This is the front body cover of a tracked robot, lifted off for service. Datum: middle of its rear top edge; x forward, depth down.

It must fit:
- fixing points with M6 threads on both flanks, outer faces 517 mm apart, at (x, depth) (24, 100), (280, 25), (305, 46), (332, 70);
- a housing 440 mm wide that rises through the top from x = 198 back to the rear edge;
- lifting eyes against that housing's flanks, 8 mm thick, from x = 50 back;
- handrail feet with M8 screws at x = 92 and 348, y ±241, each pair over a 306 × 28 × 4 mm steel flat that is welded under the top and spreads the pull;
- a 22 mm stop button at x = 298, 150 left;
- a cowl over x = 214 to 348, 200 mm wide, with the top open beneath;
- a lamp panel across the front at x = 532.

Length up to 560, depth up to 130. A hand pulls a rail with 300 N. Rain, hose water, heat. 60 yearly.

A single sheet bent down along both sides gives a top and two flanks without a seam where water lands. I use DC01, 1.5 mm, which bends cleanly and stays light enough to lift off. Outside width is 520 mm, so the flanks lie against the 517 mm fixing points.

The top is 546 mm long and overhangs the lamp panel by 14 mm. The flanks deepen from 66 mm in front to 115 mm at the rear, enough to take the lowest screw.

Round the housing I leave 4 mm in front and 3 mm at the sides, and 3 mm beside the lifting eyes. Only 37 mm of top then remains on each side of the housing, and 29 mm beside the eyes; the bend next to it keeps that strip stiff. Under the cowl the opening is 112 × 184 mm, which leaves a rim for the cowl to land on.

Every opening and the 7 mm flank holes are laser cut in the flat, before the two bends.

The part in FreeCAD (millimetres):

```python
"""Bonnet. The origin is the middle of its rear top edge; the front is -x, the left side is -y and z points up, so x forward and depth count as -x and -z.

HOUSE_X, LIFT_EYE, BONNET_SCREWS and BONNET_STAY are places on the robot, where the origin lies at BONNET_AT and the top falls 2.8 degrees to the front.
"""

import math
import FreeCAD as App
import Part
from FreeCAD import Vector

CLEAR = {3: 3.4, 4: 4.5, 5: 5.5, 6: 6.6, 8: 9, 10: 11, 16: 18}
SKIN = 1.5
TRACK_Y, BAY = 300, 80  # half the gauge, and half the room between hull and side plate
HULL_Y = TRACK_Y - BAY
HOUSE_X = -235
EYE_W = 50
EYE_T = 8
LIFT_EYE = (-62, 478)
BODY_Y = 260
BONNET_AT = (-37, 417)
BONNET_SLOPE = 2.8
BONNET_L = 546
BONNET_SCREWS = [(-315, 378), (-339, 356), (-365, 331)]
BONNET_STAY = (-56, 316)
STOP_AT = (-298, -150)
COWL_Y, COWL_SHAPE = 100, [(-214, 1.4), (-298, 40), (-324, 40), (-348, 0.8)]
RAIL_R = 70
RAIL_X = -348
RAIL_Y = 241
RAIL_RUN = [(4, 78), (75, 30), (45, 72)]  # straight, then bend


def polar(r, angle, centre=(0, 0)):
    return centre[0] + r * math.cos(math.radians(angle)), centre[1] + r * math.sin(math.radians(angle))


def bearing_of(a, b):
    """The direction from a to b, in degrees."""
    return math.degrees(math.atan2(b[1] - a[1], b[0] - a[0]))


def closed(runs):
    """The face inside runs (a point, or three points of an arc), joined by lines."""
    edges = []
    for run, after in zip(runs, runs[1:] + runs[:1]):
        if len(run) == 3:
            edges.append(Part.Arc(*run).toShape())
        if (run[-1] - after[0]).Length > 1e-6:
            edges.append(Part.LineSegment(run[-1], after[0]).toShape())
    return Part.Face(Part.Wire(edges))


def outline(*corners):
    """A polygon; a third number rounds that corner."""
    runs = []
    for before, corner, after in zip(corners[-1:] + corners[:-1], corners, corners[1:] + corners[:1]):
        p = Vector(corner[0], corner[1], 0)
        if len(corner) == 2:
            runs.append([p])
            continue
        a = (Vector(before[0], before[1], 0) - p).normalize()
        b = (Vector(after[0], after[1], 0) - p).normalize()
        half, r = a.getAngle(b) / 2, corner[2]
        runs.append([p + a * (r / math.tan(half)), p + (a + b).normalize() * (r / math.sin(half) - r), p + b * (r / math.tan(half))])
    return closed(runs)


def block(x0, x1, y0, y1, z0, z1, r):
    face = outline((x0, y0, r), (x1, y0, r), (x1, y1, r), (x0, y1, r))
    face.translate(Vector(0, 0, z0))
    return face.extrude(Vector(0, 0, z1 - z0))


def on_bonnet(spots):
    """Places (x, z) in the bonnet's own frame."""
    return [polar(math.dist(BONNET_AT, s), bearing_of(BONNET_AT, s) - BONNET_SLOPE) for s in spots]


def rail_span():
    """The distance between the feet of the rail, whose bends add up to a half turn."""
    span, heading = 2 * RAIL_R, 90
    for length, angle in RAIL_RUN:
        span += length * math.cos(math.radians(heading))
        heading -= angle
    return span


RAIL_FEET = [(RAIL_X + dx, y) for y in (-RAIL_Y, RAIL_Y) for dx in (0, rail_span())]

# bent sheet, 3 mm inner radius
inner_y = BODY_Y - SKIN
section = outline((BODY_Y, -120), (BODY_Y, 0, 3 + SKIN), (-BODY_Y, 0, 3 + SKIN), (-BODY_Y, -120),
                  (-inner_y, -120), (-inner_y, -SKIN, 3), (inner_y, -SKIN, 3), (inner_y, -120))
section.Placement = App.Placement(Vector(0, 0, 0), App.Rotation(Vector(1, 1, 1), 120))  # x along y, y along z
sheet = section.extrude(Vector(-BONNET_L, 0, 0))

# side view
side = outline((0, 1), (-BONNET_L, 1), (-BONNET_L, -8), (-535, -30, 6), (-BONNET_L, -54, 4), (-536, -66, 6), (-298, -103, 200), (-5, -115, 4), (0, -8))
side.Placement = App.Placement(Vector(0, -BODY_Y - 1, 0), App.Rotation(Vector(1, 0, 0), 90))
bonnet = sheet.common(side.extrude(Vector(0, 2 * BODY_Y + 2, 0)))

cuts = [
    block(HOUSE_X - BONNET_AT[0] - 4, 10, -HULL_Y - 3, HULL_Y + 3, -5, 1, 4),
    block(LIFT_EYE[0] - EYE_W / 2 - BONNET_AT[0] - 4, 10, -HULL_Y - EYE_T - 3, HULL_Y + EYE_T + 3, -5, 1, 4),
    block(COWL_SHAPE[-1][0] + 8, COWL_SHAPE[0][0] - 14, 8 - COWL_Y, COWL_Y - 8, -5, 1, 10),  # open under the cowl
]
for x, y in RAIL_FEET:
    cuts.append(Part.makeCylinder(CLEAR[8] / 2, 6, Vector(x, y, -5)))
cuts.append(Part.makeCylinder(22.3 / 2, 6, Vector(STOP_AT[0], STOP_AT[1], -5)))
for x, z in on_bonnet([*BONNET_SCREWS, BONNET_STAY]):
    cuts.append(Part.makeCylinder(7 / 2, 2 * BODY_Y + 2, Vector(x, -BODY_Y - 1, z), Vector(0, 1, 0)))

for tool in cuts:
    bonnet = bonnet.cut(tool)

result = bonnet.removeSplitter()
Part.show(result)
```
